- Pivot at the knee of a breaker's closing linkage, with the cam roller at its middle.
- Positions from the roller's centre, the same on both sides:
  - roller, 14 mm wide, on needles that need a hardened 10 mm race to h6;
  - main links, 4 mm thick, from 7.25 to 11.25, free to turn on 10 mm bores;
  - restraining links, 2.5 mm thick, from 11.5 to 14, fixed to the pin by 8 mm bores.
- The cam loads the roller with 4.4 kN, most of which leaves through the main links.
- Links must not walk off in 20,000 shock-loaded closings.
- Greased, 1,500 a year.

Since the needles roll on the pin itself, it needs a glass-hard skin over a core that stands shock: 16MnCr5, turned from both ends, case-hardened and ground.

The diameters step down outward, so everything threads on from the ends:

- 9.99 mm over the middle 14 mm, for the needles;
- 9.95 mm out to 11.5 mm, where the main links swing with 0.05 mm of play;
- 8.03 mm at the ends, a 0.03 mm press for the restraining links.

The step at 11.5 mm stops the pressed links before they can pinch the main links. Circlip grooves at 14 mm back up the press fits. The pin runs 1.5 mm past each groove's inner edge, 31 mm in all.

With 2.2 kN a side acting over 6.5 mm, the middle bends with 14 N m, about 150 MPa.

The model, in CadQuery:

```python
"""Knee pin."""

import cadquery as cq

RUN = 0.05
TIGHT = 0.03
RACE = 0.01  # pins under needles and rollers are ground to h6
LINK_WIDE = 14
MAIN_THICK = 4
STAY_THICK = 2.5
SIDE_GAP = 0.25
MAIN_OUT = LINK_WIDE / 2 + SIDE_GAP + MAIN_THICK
STAY_OUT = MAIN_OUT + SIDE_GAP + STAY_THICK
LINK_PIN = 10
LINK_SEAT = 8
PIN_END = 1.5


def turn(d, length, edge=0):
    """A round body centred on the origin, with its ends chamfered."""
    body = cq.Workplane("XY").circle(d / 2).extrude(length / 2, both=True)
    return body.edges("%CIRCLE").chamfer(edge) if edge else body


def groove(d, wide, start, way=1):
    return cq.Workplane("XY", origin=(0, 0, start)).circle(d / 2 + 4).circle(d / 2).extrude(way * wide)


CIRCLIP = {8: (7.6, 3.2, 1.5, 0.8), 10: (9.6, 3.3, 1.8, 1), 12: (11.5, 3.3, 1.8, 1), 20: (19, 4, 2.6, 1.2), 30: (28.6, 5, 3.5, 1.5)}  # DIN 471: groove, lug, back, thickness


def circlip_groove(d, face, way):
    return groove(CIRCLIP[d][0], CIRCLIP[d][3] + 0.1, face, way)


pin = (
    turn(LINK_SEAT + TIGHT, 2 * (STAY_OUT + PIN_END), edge=0.2)
    .union(turn(LINK_PIN - RUN, 2 * (STAY_OUT - STAY_THICK), edge=0.2))
    .union(turn(LINK_PIN - RACE, LINK_WIDE))
)
for side in (-1, 1):
    pin = pin.cut(circlip_groove(LINK_SEAT, side * STAY_OUT, side))

result = pin
```
